We need the base board for a small motor and its circuit, which are tested lying flat on a bench.

Datum: the middle of the board, x along its long side.

- The circuit is a 0.3 mm sheet glued on top. It reaches from x -26 to 28 and from y -14 to 17 mm. Some plated holes, live at 29 V, are open on its underside.
- The motor's axis stands at x 0.55, y 6.15. A locating spigot, 2.15 mm in diameter, is glued in there and reaches 1.4 mm below the board's top face. It must not touch the bench.
- Three thin leads are taped down on the left, beyond the circuit.

Stay within 90 x 60 mm and 9.5 g. Loads are those of handling only, in a dry room. We make 10 a year.

Live holes face the board, so it must insulate, and 9.5 g decides which insulator. I choose 75 x 50 mm, which leaves about 8 mm or more round the circuit for fingers and 11.5 mm on the left for the tape.

The spigot goes 1.4 mm deep. A 1.6 mm sheet keeps its end 0.2 mm off the bench. That is 6.0 cm³ of board: 8.4 g in phenolic laminate at 1.4 g/cm³, against 11 g in glass-epoxy. So it is phenolic.

The outline is routed from sheet and the hole drilled in the same clamping, which ties the motor's place to the edges. The hole is 2.2 mm, right through. It leaves 0.05 mm on the spigot's diameter for glue, and a through hole needs no depth setting. Nothing else has to be located by the board, so it has no other features.

The model, in build123d:

```python
"""Carrier."""

import math
from build123d import *

def place(origin, angle, along, across=0.0):
    """The point (along, across) of a frame that stands at origin, turned by angle."""
    cos, sin = math.cos(math.radians(angle)), math.sin(math.radians(angle))
    return (origin[0] + along * cos - across * sin, origin[1] + along * sin + across * cos)


CARRIER_LENGTH, CARRIER_WIDTH, CARRIER_THICK = 75, 50, 1.6
SEAT_D = 2.2  # drilled for the pedestal's spigot
ISLAND_PITCH = 15.5  # across either neck
BANK_NECK_ANGLE = 42.5
TAB_REACH = 10.4
MOTOR_TAB_ANGLE = -7
BANK = (-21.2, -3.05)  # island of the pulse capacitors and the common half-bridge
DRIVER = place(BANK, BANK_NECK_ANGLE, ISLAND_PITCH)  # island of the two phase half-bridges
MOTOR = place(DRIVER, MOTOR_TAB_ANGLE, TAB_REACH)
ON_FLOOR = (Align.CENTER, Align.CENTER, Align.MIN)

with BuildPart() as carrier:
    Box(CARRIER_LENGTH, CARRIER_WIDTH, CARRIER_THICK, align=ON_FLOOR)
    with Locations(MOTOR):
        Hole(SEAT_D / 2)

result = carrier.part
```
